- Holds one side of a small camera in the nose of a quadcopter. A second plate stands 19.1 mm away.
- Datum: middle of the lower slot, on the floor of the bay; forward and up positive, in mm.
- The bay is 25 high, between a 3 mm floor and a 2 mm roof. Each has a slot 5.6 long and 2.7 wide, one above the other.
- A standoff, 6 across at its ends and 5 between, stands 6.3 ahead, in line with this part.
- The camera is 19 × 19, with M2 side screws. Its body reaches 10 behind the screw and 7 in front, and must tilt up by at least 15°.
- No screws for this part alone: floor and roof trap it.
- Hard landings, wet grass. Make 1,000 a year, cheap to replace.

A flat plate with a tab at top and bottom is trapped as the roof goes on. It is routed from 2.5 mm carbon-epoxy sheet (3K twill), which leaves 0.2 mm of play in the slots. The tabs are 5.4 mm long and 2 mm high, so they don't stand out of the roof. Small drilled reliefs behind them let the shoulders sit flat.

Four 2.1 mm holes lie on a 5.2 mm circle at mid-height and give smaller cameras a choice of position. This camera needs the rear one. On the upper and lower holes it meets the roof or the floor at 2 to 3° of tilt. On the front one its face would stand 4.9 mm ahead of the slot's middle, and the standoffs begin at 3.3 mm. The rear one is 7.3 mm behind the slot's middle. From there the camera tilts up by 20°: its lower rear corner needs 9.5 cos 20° + 10 sin 20° = 12.3 mm of the 12.5 mm available, and its front stays behind the standoffs.

The front edge ends 0.6 mm short of the standoff. The plate is symmetrical about mid-height, so it fits either way up and on either side.

The part in CadQuery (millimetres):

```python
"""Camera plate. The same either way up. Drawn flat: x is forward, y is up, and z runs through the thickness from one face, not from the slot's middle."""

import cadquery as cq

TOP_T = 2
CAMERA_PLATE_T = 2.5
BAY_H = 25
M2_CLEAR = 2.1
TAB_L = 5.4
TAB_R = 0.5
RELIEF_D = 1.4
CAMERA_BACK, CAMERA_FOOT, CAMERA_STEP = -12.3, -14.8, (5.5, 9)
CAMERA_AXIS, CAMERA_HOLE_R = (-4.7, BAY_H / 2), 2.6  # on the rear hole a micro camera tilts up by 20 to 28 degrees, by the depth of its body


def rounded(corners):
    """A face through corners, each with its radius."""
    points = [c[:2] for c in corners]
    face = cq.Sketch().polygon(points + points[:1])
    for x, y, radius in corners:
        if radius:
            face = face.reset().vertices(cq.selectors.NearestToPointSelector((x, y, 0))).fillet(radius)
    return face.reset()


tab = TAB_L / 2
lower = [(CAMERA_BACK, CAMERA_STEP[1], 2), (CAMERA_FOOT, CAMERA_STEP[0], 2), (CAMERA_FOOT, 0, 0.5), (-tab, 0, 0), (-tab, -TOP_T, TAB_R), (tab, -TOP_T, TAB_R)]
plate = (
    cq.Workplane("XY")
    .placeSketch(rounded(lower + [(y, BAY_H - z, r) for y, z, r in reversed(lower)]))
    .extrude(CAMERA_PLATE_T)
    .faces(">Z")
    .workplane(origin=(0, 0, 0))
    .pushPoints([(-tab, 0), (-tab, BAY_H)])  # reliefs that let the shoulders seat
    .hole(RELIEF_D)
    .center(*CAMERA_AXIS)
    .polarArray(CAMERA_HOLE_R, 0, 360, 4)
    .hole(M2_CLEAR)
)

result = plate
```
